- Keeps a rotary table's journal from drawing forward out of its body. It turns with the journal.
- Datum: the floor of a recess in the body's back, 82 mm across and 10 mm deep, around the 55 mm journal bore. Nothing may stand out of the recess.
- The journal ends 0.5 mm short of this floor. It has a 30 mm bore and four M5 threads on a 42 mm circle.
- End play must be adjustable at assembly to a few hundredths of a millimetre.
- A 20 mm drawbar passes through the middle.
- An 8 mm press-in ball oiler must feed the rubbing face from behind.
- Pull: up to 800 N at its edge, when work hung in front of the upright table tilts it under the cut.
- 400 a year.

The plate is a disc 80 mm across, which rubs on the recess floor outside the 55 mm bore. At 9 mm thick it stays about 1 mm inside the recess. The load is small, under 1 kN on the nearest screw, so C45 turned from bar needs no hardening.

End play is set by screws working against each other. Four M5 cap screws pull the plate towards the journal, and four M5 set screws, in threads between them on the same 42 mm circle, push against the journal's end. The 0.5 mm gap gives them their travel, so no shim has to be ground.

The cap screws' counterbores are 5.5 mm deep, which sinks the heads and leaves 3.5 mm of steel. The centre bore is 26 mm, clear of the drawbar. An 8 mm hole at 33 mm radius takes the oiler and opens onto the rubbing face.

CAD program (build123d, mm):

```python
"""Retaining plate."""

from build123d import *

CLEAR = {5: 5.5, 6: 6.6, 8: 8.4}
EDGE = 0.5
M5_SEAT_D, M5_SEAT_DEPTH = 10, 5.5  # counterbore
OILER_D = 8
RETAINER_D, RETAINER_T, RETAINER_BORE, RETAINER_PCD, RETAINER_OILER_R = 80, 9, 26, 42, 33


def stepped(z, *steps):
    """(r, z) outline of a shaft from z through (diameter, end) steps, with its outer corners chamfered."""
    points, sizes = [], [0, *(d for d, _ in steps), 0]
    for before, (d, end), after in zip(sizes, steps, sizes[2:]):
        a, b = (EDGE if d - other >= 4 * EDGE else (d - other) / 2 for other in (before, after))
        points += [(d / 2 - a, z), (d / 2, z + a)] if a > 0 else [(d / 2, z)]
        points += [(d / 2, end - b), (d / 2 - b, end)] if b > 0 else [(d / 2, end)]
        z = end
    return list(dict.fromkeys(points))


def bored(z, *steps):
    """(r, z) outline of a bore from z through (diameter, end) steps, with both mouths chamfered."""
    points = [(steps[0][0] / 2 + EDGE, z)]
    z += EDGE
    for d, end in steps:
        points += [(d / 2, z), (d / 2, end)]
        z = end
    return points[:-1] + [(d / 2, z - EDGE), (d / 2 + EDGE, z)]


def turned(outside, inside=None, mode=Mode.ADD):
    """Revolves what lies between two outlines. A third number in a point is the radius of the arc that ends there."""
    points = outside + (inside or [(0, outside[0][1]), (0, outside[-1][1])])[::-1]
    with BuildSketch(Plane.XZ) as section:
        with BuildLine():
            for a, b in zip(points, points[1:] + points[:1]):
                RadiusArc(a[:2], b[:2], b[2]) if len(b) == 3 else Line(a[:2], b)
        make_face()
    revolve(section.sketch, Axis.Z, mode=mode)


RETAINER_OUT, RETAINER_IN = stepped(0, (RETAINER_D, RETAINER_T)), bored(0, (RETAINER_BORE, RETAINER_T))

with BuildPart() as plate:
    turned(RETAINER_OUT, RETAINER_IN)
    with Locations((0, 0, RETAINER_T)), PolarLocations(RETAINER_PCD / 2, 4, 45):
        CounterBoreHole(CLEAR[5] / 2, M5_SEAT_D / 2, M5_SEAT_DEPTH)
    with PolarLocations(RETAINER_PCD / 2, 4):
        Hole(5 / 2)
    with Locations((RETAINER_OILER_R, 0)):  # oils the thrust face
        Hole(OILER_D / 2)

result = plate.part
```
